A walking robot's knee is worked through a rod, and this crank drives that rod. Heights count from the drive's output face.

- Drive output: 40 mm pilot, 2.5 mm high; six M6 threads on a 56 mm circle; a 3 mm dowel on the same circle, toward the rod's pin.
- Rod: throw 45 mm; a plain bush, 20 mm bore and 15 mm long, in an eye from height 8.5 to 23.5.
- A second web, from 24 to 32.5, steadies the pin's far end in an 18 mm bore. It is bolted through the crank by the two output screws opposite the pin, and located by a 4 mm pin 28 mm from the axis on that side.
- Peak torque 300 N m. At both ends of the 135° swing the rod's lever falls to 17.2 mm.
- Left and right knees alike: 200 a year.

At the ends of the swing the rod pulls with 300 / 0.0172 = 17.4 kN. That settles the material, 42CrMo4, and makes pin and web one piece: the web has room for only 8 mm of thickness, too short a seat for a pressed pin under this load.

The pin is 20 mm across. Its bush bears 17,400 / (20 × 15) = 58 MPa. Even if the second web gave no support, the root would see 17.4 kN × 8 mm = 139 N m, or about 177 MPa. Beyond the bush it steps down to 18 mm for the second web's bore. Both lands are ground after milling, as the bush needs a smooth journal.

The web tapers from 74 mm round the output to 28 mm at the pin. Four M6 screws are countersunk, because the rod passes 0.5 mm above the face. The other two holes are plain, for the second web's long screws. Everything is symmetric about the crank's length, so one part fits both knees.

CAD program (build123d, mm):

```python
"""Knee crank."""

import math
from dataclasses import dataclass
from functools import cache
from build123d import *

X, Y, Z = Vector(1, 0, 0), Vector(0, 1, 0), Vector(0, 0, 1)
CLEARANCE = {2: 2.4, 2.5: 2.9, 3: 3.4, 4: 4.5, 5: 5.5, 6: 6.6}
SUNK_HEAD = 2.24  # ISO 10642, in diameters
LEAD_IN = 0.4
RELIEF = 0.3  # under a face that must not bear
SEAT = 0.01  # the pin's end is so slack in the second web's bore
RUN = 0.024  # off a ground journal in a wrapped bush (f7, as ISO 3547 asks)


@dataclass(frozen=True)
class Drive:
    """One size of joint drive. Its axis is z, its mounting face z = 0, and its output looks up."""

    size: str
    d: float
    bore: float  # for the reducer and the stator
    gear: float  # length of the reducer's output stage
    nose: float  # length of its input stage, which stands inside the rotor
    motor: float  # length of the stator over its windings
    air_gap: float  # diameter
    shaft: float  # bore of the crossed roller bearing
    bearing: float  # its outside
    wide: float  # its width
    collar: float  # on the output flange, where the seal runs
    seal: float
    spigot: float  # on the housing
    case_circle: float
    case_screw: float
    plate: float  # thickness of the link under the housing
    pilot: float  # on the output flange
    out_circle: float
    out_screw: float
    carrier_screw: float
    pin: float  # the carrier's planet pins
    key: float  # the dowels that key the ring gear
    stages: tuple  # input and output stage, with three planets each: module, teeth of the sun, teeth of the ring
    rated: float
    peak: float

    @property
    def ratio(self):
        return round(math.prod(1 + teeth / sun for _, sun, teeth in self.stages), 2)

    @property
    def rings(self):
        """The pitch radii of the two ring gears."""
        return [module * teeth / 2 for module, _, teeth in self.stages]

    @property
    def suns(self):
        return [module * sun / 2 for module, sun, _ in self.stages]

    @property
    def length(self):
        return SHIELD + BOARD_ROOM + CAP - self.shield_z

    @property
    def out(self):
        return self.plate + 1

    @property
    def rim(self):
        """The radius of the end shield, and of the socket's mouth."""
        return self.bore / 2 + 0.5

    @property
    def gear_z(self):
        return ROLLER_Z - self.wide

    @property
    def nose_z(self):
        return self.gear_z - self.gear - self.nose

    @property
    def lip_z(self):
        """Where the rotor's wave spring is seated."""
        return self.nose_z + ROTOR_BEARING[2] + SPRING_ROOM

    @property
    def stator_z(self):
        return self.gear_z - self.gear - 1

    @property
    def shield_z(self):
        return self.stator_z - self.motor - 1

    @property
    def tail_z(self):
        return self.shield_z - 2

    @property
    def board_z(self):
        return self.shield_z - SHIELD - PAD_GAP

    @property
    def socket_z(self):
        return self.board_z - BOARD - SOCKET_HIGH / 2

    @property
    def posts(self):
        return circle(self.bore - 10, 3, 60)

    @property
    def keys(self):
        return circle(self.case_circle, 3, 0)

    @property
    def pins(self):
        return circle(self.rings[1] + self.suns[1], 3, 0)

    @property
    def shield_screws(self):
        """The faces of their heads, just under the housing's skin."""
        return [Plane((*polar(self.d / 2 - 0.1, a), self.shield_z - SHIELD / 2), Z, (*polar(1, a), 0)) for a in SHIELD_SCREWS]

    @property
    def carrier_screws(self):
        return circle(self.out_circle, 3, 60)

    @property
    def carrier_seat(self):
        """The height of those screws' heads."""
        return self.gear_z + CARRIER_SCREW_LONG - 1.5 * self.carrier_screw


ROLLER_Z = -1
CARRIER_SCREW_LONG = 16
SHIELD = 5
BOARD = 1.6
BOARD_ROOM = 8
CAP = 2
PAD_GAP = 0.8
SHIELD_SCREWS = (35, 145, 270)
SOCKET_HIGH = 5.2
DOWEL = 3
ROTOR_BEARING = (10, 19, 5)  # 6800, clearance C3
SPRING_ROOM = 1.6
DRIVE_A = Drive("A", d=110, bore=105, gear=25, nose=15, motor=29, air_gap=76, shaft=70, bearing=86, wide=8, collar=74, seal=80, spigot=83, case_circle=96,
                case_screw=5, plate=9, pilot=40, out_circle=56, out_screw=6, carrier_screw=6, pin=8, key=4,
                stages=((0.7, 18, 72), (1, 18, 72)), rated=100, peak=300)
DRUM_Z = -140
KNEE_FACE = Plane((17, 0, DRUM_Z), Z, -X)
KNEE_CRANK = 45
CRANK_X = (-1, 7)
CHEEK_X = (-25.5, -17)
CRANK_D = 74
CRANK_END = 28
CRANK_PIN = 20
CRANK_STUB = 18
CRANK_PIN_LONG = 24
CRANK_DOWEL = (-28, 0)
CRANK_DOWEL_DEEP = 5.5


def polar(r, degrees):
    return r * math.cos(math.radians(degrees)), r * math.sin(math.radians(degrees))


def circle(d, count=6, first=30):
    """The places on a bolt circle."""
    return [polar(d / 2, first + 360 * k / count) for k in range(count)]


def lever(a, da, b, db):
    """Two circles and the tangents between them."""
    a, b = Vector(*a), Vector(*b)
    along = (b - a).normalized()
    sine = (da - db) / 2 / (b - a).length
    left, right = (along * sine + Z.cross(along) * (s * math.sqrt(1 - sine**2)) for s in (1, -1))
    return Face(Wire([Edge.make_three_point_arc(a + left * da / 2, a - along * da / 2, a + right * da / 2),
                      Edge.make_line(a + right * da / 2, b + right * db / 2),
                      Edge.make_three_point_arc(b + right * db / 2, b + along * db / 2, b + left * db / 2),
                      Edge.make_line(b + left * db / 2, a + left * da / 2)]))


def across(axis, at):
    """The sketch plane across an axis: (u, v) is (y, z), (x, z) or (x, y)."""
    return {"x": Plane.YZ.offset(at), "y": Plane.XZ.offset(-at), "z": Plane.XY.offset(at)}[axis]


def pad(sketch, axis, start, end, mode=Mode.ADD):
    extrude(across(axis, start) * sketch, end - start, dir={"x": X, "y": Y, "z": Z}[axis], mode=mode)


def half_section(profile):
    """The face through (r, z), or (r, z, chamfer), that a round piece is revolved from."""
    points, out = [Vector(p[0], 0, p[1]) for p in profile], []
    for k, (p, corner) in enumerate(zip(points, profile)):
        out += [p + (q - p).normalized() * corner[2] for q in (points[k - 1], points[(k + 1) % len(points)])] if len(corner) > 2 else [p]
    return Face(Wire.make_polygon(out))


def turned(profile, on=Plane.XY, mode=Mode.ADD):
    revolve(on * half_section(profile), Axis(on.origin, on.z_dir), mode=mode)


def spots(face, points):
    """A location at each point of a face, with z out of the face."""
    plane, out = face if isinstance(face, tuple) else (face, face.z_dir)
    return [Plane(plane.from_local_coords((*p, 0)), plane.x_dir, out).location for p in points]


def behind(plane, depth):
    """The face that lies so far behind a plane and looks the other way."""
    return plane.offset(-depth), -plane.z_dir


def holes(face, points, profile):
    """Holes of the profile (r, depth)."""
    tool = Solid.revolve(half_section([(0, -profile[0][1]), *((r, -deep) for r, deep in profile)]), 360, Axis.Z)
    add([at * tool for at in spots(face, points)], mode=Mode.SUBTRACT)


def drilled(face, points, d, depth):
    holes(face, points, [(d / 2, 0), (d / 2, depth), (0, depth)])


def bored(face, points, d, depth):
    """Holes that fit, with a lead-in."""
    holes(face, points, [(d / 2 + LEAD_IN, 0), (d / 2, LEAD_IN), (d / 2, depth), (0, depth)])


def reamed(face, points, d, depth, lead_in=True):
    """Blind holes for pins, with a lead-in and the drill's end."""
    r, mouth = d / 2 - 0.1, [(d / 2 + LEAD_IN, 0), (d / 2, LEAD_IN)] if lead_in else [(d / 2, 0)]
    holes(face, points, [*mouth, (d / 2, depth), (r, depth), (r, depth + 0.7), (0, depth + 0.7 + 0.364 * r)])


def countersunk(face, points, m, depth):
    top, r = SUNK_HEAD * m / 2, CLEARANCE[m] / 2
    holes(face, points, [(top, 0), (r, top - r), (r, depth), (0, depth)])


def moved(plane, by):
    return Plane(plane.origin + Vector(by), plane.x_dir, plane.z_dir)


CRANK_SCREWS, CHEEK_SCREWS = ([polar(DRIVE_A.out_circle / 2, a) for a in angles] for angles in ((-90, -30, 30, 90), (150, 210)))
CRANK_JOURNAL = CRANK_X[0] - CHEEK_X[1] - RELIEF
CRANK_PIN_LANDS = [(CRANK_PIN - RUN, 0, CRANK_JOURNAL), (CRANK_STUB - SEAT, CRANK_JOURNAL, CRANK_PIN_LONG)]  # for the bush and for the cheek, which is the second web: diameter, from, to


def on_crank(x):
    """The height over the knee drive's mounting face of what lies at x in the thigh."""
    return KNEE_FACE.origin.X - x


@cache
def make_knee_crank(stock=0):
    """Drawn on the drive's axis, with z = 0 on its mounting face, 10 under the output face. The pin stands toward +x; stock is what the grinder takes off that. At the knee's ends the peak torque puts 17.4 kN on the pin:
    7.9 kN go to the drive's bearing, and 9.5 kN through the second web to the needle bearing that it turns in."""
    thick, face = CRANK_X[1] - CRANK_X[0], Plane.XY.offset(on_crank(CRANK_X[0]))
    root, shoulder = moved(face, (KNEE_CRANK, 0, 0)), CRANK_PIN_LANDS[0][2]
    r, stub = (d / 2 + stock for d, *_ in CRANK_PIN_LANDS)
    with BuildPart() as part:
        pad(lever((0, 0), CRANK_D, (KNEE_CRANK, 0), CRANK_END), "z", DRIVE_A.out, DRIVE_A.out + thick)
        bored(behind(face, thick), [(0, 0)], DRIVE_A.pilot, thick)
        drilled(face, [(DRIVE_A.out_circle / 2, 0)], DOWEL + 0.3, thick)
        countersunk(face, CRANK_SCREWS, DRIVE_A.out_screw, thick)
        drilled(face, CHEEK_SCREWS, CLEARANCE[DRIVE_A.out_screw], thick)
        reamed(face, [CRANK_DOWEL], 4, CRANK_DOWEL_DEEP)
        turned([(0, 0), (r, 0), (r, shoulder) if stock else (r, shoulder, LEAD_IN), (stub, shoulder), (stub, CRANK_PIN_LONG, LEAD_IN), (0, CRANK_PIN_LONG)], root)
    return part.part


result = make_knee_crank()
```
